- Top member of a folding two-blade propeller hub. It holds the upper ends of both blade pivots.
- Datum: rotor axis, on the strap's underside.
- Pivots: M3 screws at x = ±19, through steel sleeves that stand on a yoke below.
- The yoke's centre block is 12 wide and takes one M3 screw on the axis.
- Two M3 socket screws at x = ±6 hold the yoke to the motor. Their 5.5 mm heads sit below the strap and must come out with the propeller still assembled.
- Load: each blade, about 11 g with its centre 90 mm out, pulls outward with some 530 N at 7,000 rpm. Yoke and strap share it.
- Outdoors, rain, 45 °C.
- 400 a year.

Both blades pull on this strap in opposite directions, so it works as a short tie bar. Half of 530 N is 265 N. The weakest section is beside the motor screws' passages, with about 19.5 mm² left, so the stress is 14 MPa. 7075 has ample strength for that and for the changing load of every start and stop.

The strap is a round-ended bar, 50 × 12 × 3.5 mm, milled from one side and faced off its carrier. Two 6 mm holes pass the 5.5 mm screw heads, so a propeller can be balanced on the bench and fitted whole. The pivot and centre holes are 3.1 mm, close on the M3 screws.

A groove 7.5 mm wide and 1 mm deep along the top sinks the screw heads partly and leaves full thickness along both edges.

The part in CadQuery (millimetres):

```python
"""Hub strap."""

import cadquery as cq

PIVOT_R = 19
HUB_W = 12
STRAP_T = 3.5
STRAP_SINK = 1
HUB_SCREW_R = 6
HUB_WAY_D = 6


def both(a):
    return [(-a, 0), (a, 0)]


strap = (
    cq.Workplane("XY")
    .slot2D(2 * PIVOT_R + HUB_W, HUB_W)
    .pushPoints([(0, 0), *both(PIVOT_R)])
    .circle(1.55)
    .pushPoints(both(HUB_SCREW_R))  # the hub screws pass, so that a propeller goes on and off whole
    .circle(HUB_WAY_D / 2)
    .extrude(STRAP_T)
    .faces(">Z")
    .workplane(origin=(0, 0, STRAP_T))
    .slot2D(2 * PIVOT_R + HUB_W - 4.5, HUB_W - 4.5)
    .cutBlind(-STRAP_SINK)
)

result = strap
```
